- Open-topped case of a battery's 19 kg control box, which slides into a rack on two side ledges.
- x from the middle, y from the front panel's back, z from the underside (mm). The rack's guides stand 439.4 apart.
- Panel: four M4 screws at x ±208, z 24 and 126.
- Lid: 440 wide, 1.21 thick, top at z 150. Its skirts lie outside the case, with M3 screws at y 280 and 480, z 141. Slots 5.9 high, open in front, end round y 14, z 141.
- A deck, y 88 to 562, and a breaker bracket, y 16 to 78, stand on the floor.
- A circuit board ends at y 565, with RJ45 ports at x 74, 100 and 126, z 39.
- Earth lead: M6 on the left side, y 130, z 99.
- Warm air leaves at the back. Live parts inside: IP20.
- 3,000 a year.

I fold floor, sides and back from one sheet of 1.52 mm DC01 steel, so the case has no welded corners. Side and back walls meet with a 0.5 mm seam.

The width follows from the lid: 440 less two skirts of 1.21 mm and 0.4 mm of play a side gives 436.8 mm. That leaves 1.3 mm to each guide. The depth of 568 mm puts the back wall 1.5 mm behind the board, so its ports are reached through three windows.

Two front flanges, 22 mm wide, take the panel's screws. The lid's slots slide onto two extruded pegs near the front, so it needs only four screws, in tapped collars. The earth lead has an M6 collar.

Eight upright slots high in the back let warm air out. They are 5 mm wide, too narrow for a finger.

At 3,000 a year a turret punch with standard tools is cheaper than a die. The coat follows once deck and bracket are spot welded in; threads and earth faces are masked.

The model, in CadQuery:

```python
"""Box tray. The handles' screws draw the panel onto its flanges; it has an earth lead of its own."""

import cadquery as cq

THIN = 1.21
MEDIUM = 1.52
CLEAR = {3: 3.4, 4: 4.5, 6: 6.6}
COLLAR_H = {3: 1.3, 4: 1.5, 6: 1.9}
BOND_Z = (1440, 1470)  # where the earth leads meet the backs of the front posts
BOX_Z = 1371
CASE_W = 440
CASE_D = 568
BOX_H = 150
LID_PLAY = 0.4  # a side, in bare metal
TRAY_W = CASE_W - 2 * (THIN + LID_PLAY)
TRAY_FLANGE, SEAM = 22, 0.5
LID_SCREW_DROP = 9
LID_SCREW_Y = (280, 480)
LID_PEG_Y, LID_PEG_BORE, LID_PEG_H = 14, 4, 1.5
LID_PEG_D = LID_PEG_BORE + MEDIUM
GRILLE_SLOT, GRILLE_SLOTS, GRILLE_PITCH, GRILLE_DROP = (45, 5), 8, 15, 38
HANDLE_X = 208
HANDLE_SPAN = 102
BOARD_T = 1.6
DECK_Z = 16
MASTER_AT = (100, 500)
STANDOFF_H = 16
MASTER_Z = DECK_Z - MEDIUM + STANDOFF_H
RJ45_WINDOW = (17, 15)
RJ45_X = (-26, 0, 26)
BOX_EARTH_Y, BOX_EARTH_Z = 130, BOND_Z[1] - BOX_Z  # in the left wall


def front(y):
    """The workplane at y that faces the viewer; its axes are x and z."""
    return cq.Workplane("XZ", origin=(0, y, 0))


def folded(plane, start, corner, end, t, length):
    """A sheet with one bend: it runs from start to corner, then up to end; the bend has the inside radius t."""
    return (
        plane.moveTo(start, 0)
        .lineTo(corner - 2 * t, 0)
        .tangentArcPoint((corner, 2 * t), relative=False)
        .lineTo(corner, end)
        .lineTo(corner - t, end)
        .lineTo(corner - t, 2 * t)
        .tangentArcPoint((corner - 2 * t, t), relative=False)
        .lineTo(start, t)
        .close()
        .extrude(length)
    )


def block(x, y, z):
    """A box between two values on each axis."""
    return (
        cq.Workplane("XY")
        .box(x[1] - x[0], y[1] - y[0], z[1] - z[0], centered=False)
        .translate((x[0], y[0], z[0]))
    )


def span(size, middle=0):
    return middle - size / 2, middle + size / 2


def bosses(plane, points, d, height):
    """Round bosses that stand on a plane."""
    return plane.pushPoints(points).circle(d / 2).extrude(height)


def collars(body, plane, points, thread, t):
    """Extruded, tapped holes; the sheet lies from the plane along its normal, and the collars stand on its far side."""
    height = t + COLLAR_H[thread]
    return body.union(bosses(plane, points, thread + t, height)).cut(bosses(plane, points, thread, height))


def handle_spots(height):
    return [(x, z) for x in (-HANDLE_X, HANDLE_X) for z in span(HANDLE_SPAN, height / 2)]


def tray(height, flange):
    """Floor, sides and back in one sheet, with two front flanges for the panel."""
    half, top, bend = TRAY_W / 2, height - 2 * THIN, 2 * MEDIUM
    relief = bend + 1
    side = folded(front(CASE_D - relief), 0, half, top, MEDIUM, CASE_D - 2 * relief)
    back = folded(cq.Workplane("YZ"), CASE_D - 2 * relief, CASE_D, top, MEDIUM, half - relief)
    front_flange = folded(
        cq.Workplane("XY", origin=(0, 0, relief)), half - flange, half, 2 * relief, MEDIUM, top - relief
    )
    piece = (
        side.union(back)
        .union(front_flange)
        # Side and back close the corner above its relief
        .union(block((half - MEDIUM, half), (CASE_D - relief, CASE_D), (relief, top)))
        .union(block((half - relief, half - MEDIUM - SEAM), (CASE_D - MEDIUM, CASE_D), (relief, top)))
    )
    screws = [(height - LID_SCREW_DROP, y) for y in LID_SCREW_Y]
    piece = collars(piece, cq.Workplane("ZY", origin=(half, 0, 0)), screws, 3, MEDIUM)
    peg = [(LID_PEG_Y, height - LID_SCREW_DROP)]
    piece = (
        piece.union(bosses(cq.Workplane("YZ", origin=(half, 0, 0)), peg, LID_PEG_D, LID_PEG_H))
        .cut(bosses(cq.Workplane("YZ", origin=(half - MEDIUM, 0, 0)), peg, LID_PEG_BORE, MEDIUM + LID_PEG_H))
        .mirror("YZ", union=True)
    )
    # Finger-proof slots high in the back let out warm air
    grille = (
        front(CASE_D)
        .center(0, height - GRILLE_DROP)
        .rarray(GRILLE_PITCH, 1, GRILLE_SLOTS, 1)
        .slot2D(*GRILLE_SLOT, 90)
        .extrude(MEDIUM)
    )
    return piece.cut(grille)


piece = tray(BOX_H, TRAY_FLANGE).cut(bosses(front(MEDIUM), handle_spots(BOX_H), CLEAR[4], MEDIUM))

# Ports for the inverter and for parallel strings, and the earth point
ports = [(MASTER_AT[0] + x, MASTER_Z + BOARD_T + RJ45_WINDOW[1] / 2 - 0.5) for x in RJ45_X]
piece = piece.cut(front(CASE_D).pushPoints(ports).rect(*RJ45_WINDOW).extrude(MEDIUM).edges("|Y").fillet(1))
piece = collars(piece, cq.Workplane("YZ", origin=(-TRAY_W / 2, 0, 0)), [(BOX_EARTH_Y, BOX_EARTH_Z)], 6, MEDIUM)

result = piece
```
